Behind a robot's hollow roll spindle, one piece must hold the main bearing's inner ring in place and give the rear grease seal a surface to run on. Measure rearward from the spindle's end face.

- The inner ring has an 80 mm bore, is about 99 mm across, and stands 4 mm beyond the spindle.
- The spindle has six 9 mm through holes on a 55 mm circle, leading to M8 threads in the next link.
- A lip seal for a 70 mm shaft sits from 10.5 to 20.5 mm and is fitted from behind.
- Fixed parts leave 108 mm across up to 10.5 mm, and 72 mm beyond 20.5 mm.
- A cable liner 40 mm in outside diameter runs through the centre.
- Bending on the bearing reaches 900 N m. Rotation is ±200° at 360°/s.
- Make 1,500 a year.

Three steps do the two jobs. A 79.98 mm pilot centres in the bearing ring. It is 3.9 mm long, 0.1 mm less than the ring's projection, so the 90 mm shoulder presses on the ring and not on the spindle. Behind it, a 70 mm track 15 mm long carries the seal.

Six 9 mm holes let long M8 screws clamp ring, spindle and next link in one stack. At 16 kN each they give 96 kN. On a contact radius of about 43 mm, the shoulder would lift at 96 × 0.043 / 2 = 2.1 kN m, over twice the load.

The 40.2 mm bore clears the liner and leaves about 3 mm of wall on either side of each hole. A cone 2 mm deep in radius at the rear opens the seal lip and thins the outer wall there to 1 mm.

C45 is turned, induction-hardened on the seal track, drilled, ground for bearing and seal, then blackened. The seal rubs at only 0.22 m/s, but plain C45 is softer than the 45 HRC that a lip seal needs, and would wear into a groove. So before the holes are drilled, the track is hardened to at least 45 HRC, about 1 mm deep, from 11 to 17 mm behind the spindle's end face. The lip runs within that band. About 2 mm of the wall outside each hole stays soft and tough, and so does the thin wall at the cone.

The model, in CadQuery:

```python
"""J4 clamp ring. z runs rearward from the pilot's front, which lies 0.1 mm behind the spindle's end face."""

import cadquery as cq

LEAD_IN = 0.5
SLIP = 0.02
SEAL_LEAD = 4.5
NIP = 0.1
CLEAR = {3: 3.4, 4: 4.5, 5: 5.5, 6: 6.6, 8: 9, 10: 11, 12: 13.5, 16: 18}
J4_LINER_D = 40
LINER_PLAY = 0.2

PILOT_R, PILOT_END = (80 - SLIP) / 2, 4 - NIP
FLANGE_R, FLANGE_END = 90 / 2, PILOT_END + 5
# The 70 mm seal track is induction-hardened to at least 45 HRC, about 1 mm deep, from z = 10.9 to 16.9, before the holes are drilled.
SEAL_R, SEAL_NOSE = 70 / 2, 2
BORE_R = (J4_LINER_D + LINER_PLAY) / 2
LENGTH = 24 - NIP

profile = [
    (PILOT_R - LEAD_IN, 0),
    (PILOT_R, LEAD_IN),
    (PILOT_R, PILOT_END),
    (FLANGE_R, PILOT_END),
    (FLANGE_R, FLANGE_END),
    (SEAL_R, FLANGE_END),
    (SEAL_R, LENGTH - SEAL_LEAD),
    (SEAL_R - SEAL_NOSE, LENGTH),
    (BORE_R + LEAD_IN, LENGTH),
    (BORE_R, LENGTH - LEAD_IN),
    (BORE_R, LEAD_IN),
    (BORE_R + LEAD_IN, 0),
]

neck_holes = (
    cq.Workplane("XY")
    .polarArray(55 / 2, 0, 360, 6)
    .circle(CLEAR[8] / 2)
    .extrude(LENGTH)
)

result = (
    cq.Workplane("XZ")
    .polyline(profile)
    .close()
    .revolve(360, (0, 0), (0, 1))
    .cut(neck_holes)
)
```
